Two inductive switches and a circuit board must sit in a clamp housing as one exchangeable unit, and this is the part that holds them, 15,000 a year, and keeps weld dust out of the housing's slot. Take as datum the slot's centre line on the housing's rear face: the slot is 12 mm wide, its long edges chamfered by 1 mm on this face, and runs from x -15.5 to 73 mm, the face drops by 4 mm at x 15.5 to a mounting face that must stay free, and from x 54 the slot lies under a lip 4 mm thick; an M5 thread lies at x -1.5, y 10.5 and an M4 at x -13, y 12. The switches, 16 x 8 x 4.7 mm, look inward from 22.9 mm below the face at x -7.2 and 62.9, each from a spot 4 mm from its outer end, the second adjustable by 1 mm either way before potting, and the board, 20.8 x 19.2 x 1.6 mm less a corner of 12.3 x 6 mm for the leads, lies outside under a glued hood. Pegs 2 mm thick and 1.5 mm long place the hood, at x -9, y 6.9 and x 2, y 13.7, and the board's M12 plug, at x -14, y 2.5 and -2.5.

A narrow slot and a wide board make the part T-shaped: a flange 32 mm wide and 3.5 mm thick on the rear face, and a rail 11.6 mm wide that nearly fills the slot. From x 15 the rail's back is sunk by 4.2 mm. It lies 0.2 mm below the lower face there and slips under the lip, which holds its far end, so both screws can be in the flange. Beside the sunk back the rail leaves a gap of 0.3 mm on each side, and under the lip one of 0.2 mm, which leads over the rail's far end; at the step to the flange, the slot's chamfer leaves 0.4 mm beside the rail's rounded root. Bare, these gaps would stop spatter but let fine weld dust in, so a seal of chloroprene rubber, moulded in one piece and glued to the rail, closes them.

The seal lies in a step 1 mm deep along both edges of the sunk back. There it is 0.8 mm thick, so its top stays 0.4 mm below the mounting face, and it measures 12.8 mm over both sides, bevelled below to enter the slot: a squeeze of 0.4 mm a side, more than the rail's 0.3 mm of play there. At x 57 it crosses the back in a groove, 1.5 mm high where the lip leaves it 1.2 mm. Its ends fill a pocket on each side of the rail at x 12 to 15, and rise 0.5 mm into the flange's underside to cover the chamfer's edge. The pockets open inward, so the mould needs no slides. The seal swings in and out with the rail, and each new unit brings its own.

Pockets, draft and holes in this number call for moulding. PBT with 30% glass stays stiff and true enough to place the switches.

The switch seats open inward at the rail's end. The first is 0.4 mm longer than its switch, the second 2 mm, for the adjustment. A channel 7 mm wide joins them for the leads and comes up through a window under the board, which lies flush in a 1.6 mm bed.

Walls have 1° of draft, and the root between flange and rail is rounded by 1 mm against cracking; the slot's chamfer makes room for it. Only the seal's pockets interrupt this rounding, for 3 mm on each side.

CAD program (build123d, mm):

```python
"""Sensor carrier. T-shaped: the flange lies on the housing's rear face, and the rail closes the slot, with a rubber seal in the gaps around its sunk back.

The part's origin is the brief's datum at x 0, with z outward. Places among the constants down to CARTRIDGE_X are
measured from the clamp's arm shaft, but LUG_X from the fork's pin. They serve to place the flange's end and the
switches: a collar on the piston rod trips the first switch, and a lug on the rod's fork the second.
"""

import math
from build123d import *

GLUE_GAP = 0.2
CRANK_X, CRANK_Y, TOGGLE_SPAN = 20, 2, 30  # the crank pin's place when the clamp is shut, and its distance from the rod's line
ROD_Y = CRANK_Y - TOGGLE_SPAN  # at dead centre the link lies square to the rod
PIN_D = 12
FORK_PIN_D = PIN_D - 0.01
CRANK_PIN_D = PIN_D - 0.02
TOGGLE_PLAY = (PIN_D - FORK_PIN_D) + (PIN_D - CRANK_PIN_D) / 2  # what the link's pins leave free
STOP_PRELOAD = 0.025  # the link is so much longer, to press the arm on its stops
LINK = TOGGLE_SPAN + TOGGLE_PLAY + STOP_PRELOAD
OPENING = 135


def fork_x(opened):
    """Place of the fork pin along the rod when the arm is so many degrees open."""
    eye = Vector(CRANK_X, CRANK_Y).rotate(Axis.Z, -opened)
    return eye.X - math.sqrt(LINK**2 - (eye.Y - ROD_Y) ** 2)


FORK_OPEN = fork_x(OPENING)
BOTTOM = -190
BLOCK_X = -96.5
REAR = -63
CAP_T = 12.5
MOUTH_X = BOTTOM + CAP_T
PISTON_T = 13
GLAND_FLANGE_T = 6
HUB_T = PISTON_T - GLAND_FLANGE_T
ROD_L = 90.5
ROD_END = MOUTH_X + HUB_T + ROD_L  # with the piston at the bottom
FORK_L = FORK_OPEN - ROD_END
COLLAR_D = 22.4
COLLAR_W = 7
NOSE_L = COLLAR_W + 0.2
LUG_X = (-FORK_L, 4 - FORK_L)
CARTRIDGE_X = -78.5
DRAFT = 1
WALL = 2
ROUND = 1.5
COVE = WALL / 2
FLANGE_X, FLANGE_W, FLANGE_T = (BLOCK_X - CARTRIDGE_X, 15), 32, 3.5
HOLD_AT = (-1.5, 10.5)
HOLD_CLEAR = 5.5
FLANGE_SCREW_AT = (-13, 12)
FLANGE_CLEAR = 4.5
PEGS, M12_PEGS, PEG_D, PEG_H = [(-9, 6.9), (2, 13.7)], [(-14, 2.5), (-14, -2.5)], 2, 1.5
RAIL_X, RAIL_W, RAIL_SINK, RAIL_H, RAIL_RAMP, CHANNEL_W = (-13.3, 70), 11.6, 4.2, 21, 0.5, 7
SWITCH_L, SWITCH_W, SWITCH_T, SWITCH_SPOT, SWITCH_GAP, SWITCH_PLAY = 16, 8, 4.7, 4, 0.9, 0.4
SWITCH_Z = REAR - ROD_Y + COLLAR_D / 2 + SWITCH_GAP
OPEN_LEAD = 1.5  # at the open stop the collar's edge has passed the sensing spot by so much
SHUT_TRIP, SHUT_SET = 0.3, 1  # the shut switch is slid in its seat, by 1 either way, until it trips 0.3 past dead centre, and then potted
OPEN_SWITCH = ROD_END - NOSE_L + OPEN_LEAD - CARTRIDGE_X
SHUT_SWITCH = CRANK_X + SHUT_TRIP + LUG_X[1] - CARTRIDGE_X
BOARD_X, BOARD_Y, BOARD_T, BOARD_PLAY, WINDOW_X = (-7.5, 13.3), (-14.7, 4.5), 1.6, 0.25, (-6, 12)
SEAL_X, SEAL_Y, SEAL_W, SEAL_SINK = (11.5, 58), 5, 2, 1  # the rubber seal's seat, sunk in the rail's back
SEAL_POCKET, SEAL_RISE = (4.6, 8), 0.5  # for the seal's ends, which reach past the slot's chamfer under the flange


def across(width):
    return -width / 2, width / 2


def box_sketch(xs, ys, radius=0):
    with BuildSketch() as s:
        with Locations(((xs[0] + xs[1]) / 2, (ys[0] + ys[1]) / 2)):
            Rectangle(abs(xs[1] - xs[0]), abs(ys[1] - ys[0]))
        if radius:
            fillet(s.vertices(), radius)
    return s.sketch


def near(shape, *points):
    """The corners of a sketch that lie at these points."""
    return [shape.vertices().sort_by_distance((*point, 0))[0] for point in points]


def taper(sketch, start, end, mode=Mode.ADD):
    """Draws a sketch from one height to another with the mould's draft."""
    extrude(Plane.XY.offset(start) * sketch, abs(end - start), dir=(0, 0, math.copysign(1, end - start)), taper=DRAFT, mode=mode)


def lean(height, angle=DRAFT):
    return height * math.tan(math.radians(angle))


def rounded(corners):
    """A polygon of (x, y) and (x, y, radius) corners."""
    with BuildSketch() as s:
        Polygon(*[corner[:2] for corner in corners], align=None)
        for x, y, radius in (corner for corner in corners if len(corner) == 3):
            fillet(near(s, (x, y)), radius)
    return s.sketch


def swell(plan, side, base, height, edge, angle=DRAFT):
    """A plan drawn from its base with draft, and cut to a side view; the edges away from the base are rounded."""
    reach, way = plan.bounding_box().diagonal, (0, 0, math.copysign(1, height))
    with BuildPart() as p:
        extrude(Plane.XY.offset(base) * plan, abs(height), dir=way)
        draft(p.faces().filter_by(Plane.XY, reverse=True), Plane(origin=(0, 0, base), z_dir=way), angle)
        extrude(Plane.XZ * side, 2 * reach, both=True, mode=Mode.INTERSECT)
        top = [face for face in p.faces() if abs(face.normal_at().Y) < 1e-6 and face.normal_at().Z * height > 0 and all(abs(v.Z - base) > 1e-4 for v in face.vertices())]
        rims = [rim for face in top for rim in face.edges()]
        fillet([rim for rim in rims if rims.count(rim) == 1], edge)
    return p.part


def switch_span(spot, way, play):
    """Ends of a switch's pocket; way is where its nose points."""
    return spot + way * (SWITCH_SPOT + play), spot - way * (SWITCH_L - SWITCH_SPOT + play)


def rail_step(past=RAIL_H):
    """Side view of what lies behind the rail, which is sunk below the rear mounting face."""
    far, back = RAIL_X[1] + past, FLANGE_X[1] - RAIL_RAMP * (FLANGE_T + 1) / RAIL_SINK
    return rounded([(back, FLANGE_T + 1), (FLANGE_X[1] + RAIL_RAMP, -RAIL_SINK, COVE), (far, -RAIL_SINK), (far, FLANGE_T + 1)])


def wire_channel():
    """Open inward; under the flange it is deeper"""
    xs, step, floor = (RAIL_X[0] + WALL, RAIL_X[1] - WALL), FLANGE_X[1] - WALL, -RAIL_SINK - WALL
    side = rounded([(xs[0] - 1, -RAIL_H - 1), (xs[1] + 1, -RAIL_H - 1), (xs[1] + 1, floor), (step + RAIL_RAMP, floor, COVE + WALL), (step - RAIL_RAMP / 2, 0, ROUND), (xs[0] - 1, 0)])
    return swell(box_sketch(xs, across(CHANNEL_W), ROUND + lean(RAIL_H)), side, -RAIL_H, RAIL_H + 1, COVE)


floor, channel = FLANGE_T - BOARD_T, wire_channel()
with BuildPart() as p:
    taper(box_sketch(RAIL_X, across(RAIL_W), ROUND), 0, -RAIL_H)
    taper(box_sketch((FLANGE_X[0], RAIL_X[1] + 2 * COVE), across(FLANGE_W), ROUND / 2), 0, FLANGE_T)
    fillet(p.faces().filter_by(Plane.XY).sort_by(Axis.Z)[1].inner_wires()[0].edges(), COVE)
    extrude(Plane.XZ * rail_step(), FLANGE_W, both=True, mode=Mode.SUBTRACT)
    add(channel, mode=Mode.SUBTRACT)
    # seats of the switches
    for seat in ((OPEN_SWITCH, -1, SWITCH_PLAY / 2), (SHUT_SWITCH, 1, SHUT_SET)):
        taper(box_sketch(switch_span(*seat), across(SWITCH_W + SWITCH_PLAY)), -RAIL_H, SWITCH_Z + SWITCH_T, Mode.SUBTRACT)
    # seat of the seal: a groove across the back under the lip, a step along each edge, and a pocket up into the flange
    seal_floor = -RAIL_SINK - SEAL_SINK
    taper(box_sketch((SEAL_X[1] - SEAL_W, SEAL_X[1]), across(RAIL_W + 2 * COVE)), -COVE, seal_floor, Mode.SUBTRACT)
    for side in (1, -1):
        edge = box_sketch((FLANGE_X[1] + RAIL_RAMP, SEAL_X[1] - SEAL_W / 2), (side * SEAL_Y, side * (SEAL_Y + SEAL_W)))
        taper(edge, -COVE, seal_floor, Mode.SUBTRACT)
        pocket = box_sketch((SEAL_X[0], FLANGE_X[1] + 2 * RAIL_RAMP), (side * SEAL_POCKET[0], side * SEAL_POCKET[1]))
        taper(pocket, -RAIL_H, SEAL_RISE, Mode.SUBTRACT)
    # bed of the board, with a window for the wires
    bed = [(low - BOARD_PLAY, high + BOARD_PLAY) for low, high in (BOARD_X, BOARD_Y)]
    taper(box_sketch(*bed, 2 * BOARD_PLAY), FLANGE_T, floor, Mode.SUBTRACT)
    taper(box_sketch(WINDOW_X, across(CHANNEL_W - 1.5), COVE), floor, -COVE, Mode.SUBTRACT)
    with Locations((*HOLD_AT, FLANGE_T)):
        Hole(HOLD_CLEAR / 2, FLANGE_T)
    with Locations((*FLANGE_SCREW_AT, FLANGE_T)):
        Hole(FLANGE_CLEAR / 2, FLANGE_T)
    with Locations(*[(*at, FLANGE_T) for at in PEGS + M12_PEGS]):
        Hole((PEG_D + GLUE_GAP) / 2, PEG_H + GLUE_GAP)

result = p.part
```
